- Seats a drone's wing in a notch cut into the top of the left boom, x -280 to -13.
- Datum: x forward from the wing root, y and z from the boom's axis.
- Boom outside, half width/bottom/top: 27/-22/29 at x -345, 26/-15/39 at -265, 25/-13/45 at -150, 25/-13/41 at -30, 27/-14/35 at 60. Shell 1.2 thick.
- A carbon tube 15 wide and 30 high runs along the boom, top at z 19.5.
- Wing: chord plane at z 38, aerofoil from x -13 to -276, 38 thick, 3% camber, tapering outward.
- Two metal yokes, 25 diameter, at x -47 and -205, reach down to z 3.6.
- Plug socket 18 x 38 at x -143, standing on the tube.
- Power and signal leads pass on both sides of the tube.
- Rotors push the boom up against the wing with 254 N at most, shared with the yokes.
- Yearly need: 60.

The outer faces are set by curved neighbours: boom shell outside, wing on top. I sinter the saddle from PA12, which copies both surfaces and builds the inner walls at the same time.

It runs from x -290 to 10, past both ends of the notch, so it bonds to uncut shell there and braces the cut sides between. It doesn't close the weakened section again: under the wing it has no roof, only side walls tied by bulkheads and blocks, so the boom's bending and twist there rest mainly on the carbon tube, the yokes and the wing. The top is cut to the wing's underside. Its share of the 254 N then spreads along the wing instead of pressing on the shell's edges.

The wall is 1.2 mm. Bulkheads of 2.5 mm stand at both ends and on each side of the plug socket, which they hold in an 18.2 mm gap. Around the yokes stand blocks 29 mm long, with 25.4 mm bores that leave 0.2 mm for glue.

A 15.2 mm slot, open below, lets the saddle drop over the carbon tube. Two upright channels, 16 x 6.5, take the leads past it.

The model, in CadQuery:

```python
"""Left saddle."""

import cadquery as cq
from math import cos, pi, radians, sin, sqrt, tan

SIDES = (1, -1)  # left, right
BOND, PASTE = 0.1, 0.2  # bond lines: on a tooled face, and on a thin skin's free inner face
MOULD_DRAFT = 1.3
WING_Z = 330
TIP_Y = 1503
WING_ROWS = ((125, 6, -293, 46), (TIP_Y, -54, -241, 22))  # y, leading edge, trailing edge, thickness
WING_CAMBER = 0.03
TRAILING_EDGE = 1.2
BOOM_BOLT_X = (-47, -205)
BOOM_PLUG_X = -143
BOOM_PLUG = (18, 38, 16)
BOOM_Y, BOOM_Z = 590, 292
BOOM_TAIL, BOOM_NOSE = -995, 482
BOOM_WALL = 1.2
BOOM_FULLNESS = 2.6
BOOM_ROWS = (  # station, half width, bottom, top
    (-1040, 21, -23, 22), (-945, 21, -23, 22), (-850, 23, -25, 23), (-740, 25, -27, 24), (-610, 27, -36, 25), (-512, 28, -45, 25), (-430, 28, -36, 26), (-345, 27, -22, 29), (-265, 26, -15, 39),
    (-150, 25, -13, 45), (-30, 25, -13, 41), (60, 27, -14, 35), (200, 31, -20, 30), (300, 38, -30, 23), (375, 44, -38, 15), (430, 37, -41, 2), (465, 22, -37, -12), (BOOM_NOSE, 0, -27, -27))
SPINE_SIZE = (15, 30)
SPINE_Z = 4.5
SPINE_TOP = SPINE_Z + SPINE_SIZE[1] / 2 + BOND
SADDLE_X, SADDLE_WALL, BULKHEAD = (-290, 10), 1.2, 2.5
YOKE_D = 25
YOKE_PRONG = 16
CHANNEL_Y, CHANNEL_Z = 17.2, 10.5  # the leads' ways through the saddle


def slab(x, y, z):
    """A block between the limits given for each axis."""
    size = [max(span) - min(span) for span in (x, y, z)]
    return cq.Workplane().box(*size, centered=False).translate((min(x), min(y), min(z)))


def about(middle, size):
    return middle - size / 2, middle + size / 2


def blend(rows, station, scale=float):
    """The row at any station, on smooth curves that pass through the given rows and never overshoot them."""
    marks = [scale(row[0]) for row in rows]
    k = min(max(sum(mark <= scale(station) for mark in marks) - 1, 0), len(rows) - 2)
    step = marks[k + 1] - marks[k]
    t = (scale(station) - marks[k]) / step

    def slope(i, column):
        spans = min(max(i - 1, 0), len(rows) - 2), min(i, len(rows) - 2)
        p, q = ((rows[j + 1][column] - rows[j][column]) / (marks[j + 1] - marks[j]) for j in spans)
        return 2 * p * q / (p + q) if p * q > 0 else 0

    return [(1 + 2 * t) * (1 - t) ** 2 * rows[k][c] + t * (1 - t) ** 2 * step * slope(k, c)
            + t * t * (3 - 2 * t) * rows[k + 1][c] + t * t * (t - 1) * step * slope(k + 1, c) for c in range(1, len(rows[0]))]


def toward(tip):
    """A scale of stations that closes in on a round tip."""
    return lambda x: -sqrt(max(tip - x, 0))


def arch_point(x, turn):
    wide, bottom, top = blend(BOOM_ROWS, x, toward(BOOM_NOSE))
    radius = (abs(cos(turn)) ** BOOM_FULLNESS + abs(sin(turn)) ** BOOM_FULLNESS) ** (-1 / BOOM_FULLNESS)
    rise = wide * radius * sin(turn)
    return cq.Vector(x, (bottom + top) / 2 + ((top - bottom) / 2 - rise * tan(radians(MOULD_DRAFT))) * radius * cos(turn), rise)


def arch_normal(x, turn):
    around = arch_point(x, turn + 0.001) - arch_point(x, turn - 0.001)
    return around.cross(arch_point(x + 0.02, turn) - arch_point(x - 0.02, turn)).normalized()


def skin_point(x, turn, inset):
    """A point of the section at x that lies inset under the outer face."""
    normal = arch_normal(x, turn)
    across = cq.Vector(0, normal.y, normal.z)
    return arch_point(x, turn) - across * (inset / across.dot(across))


def boom_ring(x, inset):
    """A boom's whole section at x."""
    half = [skin_point(x, pi * k / 16, inset) for k in range(17)]
    points = [(p.z, p.y) for p in half] + [(-p.z, p.y) for p in half[-2:0:-1]]
    return cq.Wire.assembleEdges([cq.Edge.makeSpline([cq.Vector(x, y, z) for y, z in points], periodic=True)])


def boom_room(first, last, wall=0):
    """What fits into the boom between two stations."""
    rings = [boom_ring(first + (last - first) * k / 11, BOOM_WALL + PASTE + wall) for k in range(12)]
    return cq.Workplane(obj=cq.Solid.makeLoft(rings))


def wing_section(y, lift, count=16):
    """The part of the wing's four-digit aerofoil at y that lies below its chord plane."""
    lead, trail, thick = blend(WING_ROWS, y)
    chord = lead - trail

    def point(q):
        s = q * q
        mean = WING_CAMBER * chord * (1 - ((s - 0.4) / (0.4 if s < 0.4 else 0.6)) ** 2)
        half = 5 * thick * (0.2969 * q - 0.126 * s - 0.3516 * s ** 2 + 0.2843 * s ** 3 - 0.1036 * s ** 4) + s * TRAILING_EDGE / 2
        return cq.Vector(lead - s * chord, mean - half)

    marks = [k / count for k in range(count + 1)]
    ways = [(point(q + 0.001) - point(q - 0.001)) * (marks[1] / 0.002) for q in (0, marks[-1])]
    return (
        cq.Workplane("XZ", origin=(0, y - BOOM_Y, lift))
        .spline([point(q) for q in marks], tangents=ways, parameters=list(range(count + 1)), scale=False)
        .lineTo(trail, 0)
        .close()
        .val()
    )


def make_left_saddle():
    """Bonded over the spine, it lines the boom along the whole notch; the wing's underside bears on it."""
    lift, (lead, trail, _) = WING_Z - BOOM_Z, blend(WING_ROWS, BOOM_Y - 25)
    walls = [*[about(x, 2 * BULKHEAD) for x in SADDLE_X], *[about(x, BULKHEAD) for x in about(BOOM_PLUG_X, BOOM_PLUG[0] + 2 * BOND + BULKHEAD)]]

    hollow = boom_room(*SADDLE_X, SADDLE_WALL)
    for x in (*walls, *[about(x, YOKE_D + 4) for x in BOOM_BOLT_X]):
        hollow = hollow.cut(slab(x, (-40, 40), (-40, 60)))

    spine_way = slab((BOOM_TAIL, BOOM_NOSE), about(0, SPINE_SIZE[0] + 2 * BOND), (SPINE_TOP, -60))
    wing = cq.Solid.makeLoft([wing_section(y, lift) for y in about(BOOM_Y, 80)], True)
    channels = (
        cq.Workplane("YZ")
        .pushPoints([(side * CHANNEL_Y, CHANNEL_Z) for side in SIDES])
        .slot2D(16, 6.5, 90)
        .extrude(300, both=True)
    )
    yoke_bottom = SPINE_TOP - YOKE_PRONG - PASTE
    yokes = (
        cq.Workplane(origin=(0, 0, yoke_bottom))
        .pushPoints([(x, 0) for x in BOOM_BOLT_X])
        .circle(YOKE_D / 2 + PASTE)
        .extrude(50 - yoke_bottom)
    )

    return (
        boom_room(*SADDLE_X)
        .cut(hollow)
        .cut(spine_way)
        .cut(slab((trail - 4, lead + 0.5), (-40, 40), (lift - 1, 80)))
        .cut(slab((trail + 4, BOOM_BOLT_X[1] - YOKE_D / 2 - 2), about(0, 36), (lift - 15, lift)))  # its roof ends with a square edge
        .cut(cq.Workplane(obj=wing))
        .cut(channels)
        .cut(yokes)
    )


result = make_left_saddle()
```
